- A centring lever makes two jaws of a paver clamp move equally. This part stands on each end of the lever and holds the pivot of a link.
- The lever is 12 mm steel plate, 44 mm or more wide at that point.
- The pivot is a shoulder screw: 16 mm shoulder, then 18 mm of M12 thread.
- The link is 12 mm thick. Its bronze bush has a 30 mm flange that turns against this part; the link's near face is 4 mm away.
- If one jaw is blocked, the link pulls sideways with 8 kN.
- Grease and concrete dust; 24 pieces a year.

The screw needs more thread than a 12 mm lever offers, and the bush needs a flat to turn on. A short round does both: 32 mm S235 bar, sawn to 22 mm and welded to the lever.

The diameter leaves 1 mm all round the 30 mm flange. The length takes the screw's full 18 mm of thread, one and a half diameters, with 4 mm to spare. The M12 thread goes right through, so there is no blind end to tap.

The link's pull acts 10 mm beyond the boss, so 32 mm from the weld. 8 kN then gives 256 N m, about 81 MPa at the root. That is acceptable in S235 for a load that comes only when a jaw is blocked.

The model, in CadQuery:

```python
"""Lever boss."""

import cadquery as cq

BOSS = 32  # round (d)
BOSS_LENGTH = 22
LEVER_BOSS_HOLE = 12  # tap

result = (
    cq.Workplane("XY")
    .circle(BOSS / 2)
    .circle(LEVER_BOSS_HOLE / 2)
    .extrude(BOSS_LENGTH)
)
```
